The back of each grapple jaw is a row of upright bars that hold the load and let soil through. Four of them also have to stiffen the plate that carries the blade. Design these; we need 2,400 a year.

From the hinge axis, x outward, z up, jaw open:
- Cross tube, 69.85 mm across, at (72, 24). Your part ends on it.
- Blade edge at (307, -358). The carrier plate, 6.35 mm thick, leans 2 degrees inward and covers 25 to 145 mm above the edge; its outer face starts 10 mm inside the edge.
- Blade nuts on the carrier's inside have 37 mm washers, centred 48 mm above the edge.
- Two 7.94 mm cross strips enter the back 8 mm deep, at (288, -86) and (246, 39), the second at 45 degrees.

Soil needs gaps of over 30 mm; the bars stand 43.6 mm apart. A stone can press on one bar with 13 kN anywhere between carrier and lower strip.

Between the carrier's top and the lower strip the bar spans 127 mm. With 13 kN in the middle and a section of 28 x 7.94 mm, bending reaches about 400 MPa. S355 would yield, while 450 HB wear steel is at a third of its limit and stands up to the scraping. So the rib is laser-cut from wear plate and welded warm.

The 7.94 mm thickness leaves a gap of 35.6 mm for soil.

Its foot runs down behind the carrier to 72 mm above the blade's edge, 5.5 mm short of the washers, and backs the plate as far as the nuts allow. It tapers there from 28 mm behind the carrier's outer face to a 4 mm toe, so little dirt lodges on it.

The upper end is a saddle of 35.1 mm radius that lies round about a fifth of the tube. The back edge has two notches, 8.3 mm wide, for the strips.

The part in FreeCAD (millimetres):

```python
"""Long rib, drawn lying flat from the hinge axis: x is the brief's x, y is the brief's z, and the thickness runs up from z = 0."""

from math import asin, atan2, cos, degrees, dist, radians, sin
import FreeCAD as App
import Part
from FreeCAD import Vector

T6 = 6.35
T8 = 7.94
T13 = 12.7


def polar(r, angle, centre=(0, 0)):
    return centre[0] + r * cos(radians(angle)), centre[1] + r * sin(radians(angle))


HINGE_Z = 358
TIP = (307, -HINGE_Z)  # the blade's edge, from the hinge
RIB_T = T8
TUBE = (72, 24)
TUBE_D = 69.85
SADDLE_R = TUBE_D / 2 + 0.2
LEAN = 2  # of the shell's back
BLADE_T = T13
BLADE_LAND = 3
CARRIER_T = T6
CARRIER_TOP = 145
CROWN_R, CROWN_V = 140, 303
RIB_DEPTH = 28
RIB_THROAT_R = 100
LONG_RIB_TOE = 72
RIB_HEAD = [(89, 65, 3), (*TUBE, 0), (80, -2, 0)]  # its end on the tube
STRIP_T = T8
NOTCH = 8
SLOT_PLAY = 0.4
STRIP_ANGLE, STRIP_V = 45, 272


def back(u, v):
    """A point on the shell's leaning back: u outward from the carrier's face, v up from the blade's edge."""
    return polar(v, 90 + LEAN, polar(u - BLADE_T + BLADE_LAND, LEAN, TIP))


CROWN = back(-CROWN_R, CROWN_V)
STRIPS = [(polar(CROWN_R, STRIP_ANGLE, CROWN), STRIP_ANGLE), (back(0, STRIP_V), LEAN)]  # place and outward way


def belt(circles):
    """The outline that runs anticlockwise round (x, y, r): r > 0 a round corner, r < 0 a hollow one, 0 a sharp one."""
    pairs = list(zip(circles, circles[1:] + circles[:1]))
    ways = [degrees(atan2(b[1] - a[1], b[0] - a[0]) + asin((a[2] - b[2]) / dist(a[:2], b[:2]))) for a, b in pairs]
    edges = []
    for (a, b), way, next_way in zip(pairs, ways, ways[1:] + ways[:1]):
        start, end = polar(a[2], way - 90, a), polar(b[2], way - 90, b)
        edges.append(Part.LineSegment(Vector(*start), Vector(*end)).toShape())
        if b[2]:
            turn = (next_way - way) % 360 - 360 * (b[2] < 0)
            points = [Vector(*polar(b[2], way - 90 + share * turn, b)) for share in (0, 0.5, 1)]
            edges.append(Part.Arc(*points).toShape())
    return Part.Face(Part.Wire(edges))


def notches():
    """Seats of the two cross strips in the rib."""
    width = STRIP_T + SLOT_PLAY
    seat = Part.makeBox(2 * NOTCH, width, RIB_T, Vector(-NOTCH, -width / 2, 0))
    return [seat.rotated(Vector(0, 0, 0), Vector(0, 0, 1), angle).translated(Vector(*place)) for place, angle in STRIPS]


toe = LONG_RIB_TOE

throat = (*back(-RIB_DEPTH - RIB_THROAT_R, CROWN_V - 5), -RIB_THROAT_R)
foot = [(*back(u, v), 0) for u, v in ((-RIB_DEPTH, CARRIER_TOP + 5), (-CARRIER_T - 4, toe), (-CARRIER_T, toe), (-CARRIER_T, CARRIER_TOP), (0, CARRIER_TOP))]
rib = belt([*RIB_HEAD, throat, *foot, (*CROWN, CROWN_R)]).extrude(Vector(0, 0, RIB_T))
for seat in notches():
    rib = rib.cut(seat)
rib = rib.cut(Part.makeCylinder(SADDLE_R, RIB_T + 2, Vector(*TUBE, -1)))

result = rib
Part.show(result)
```
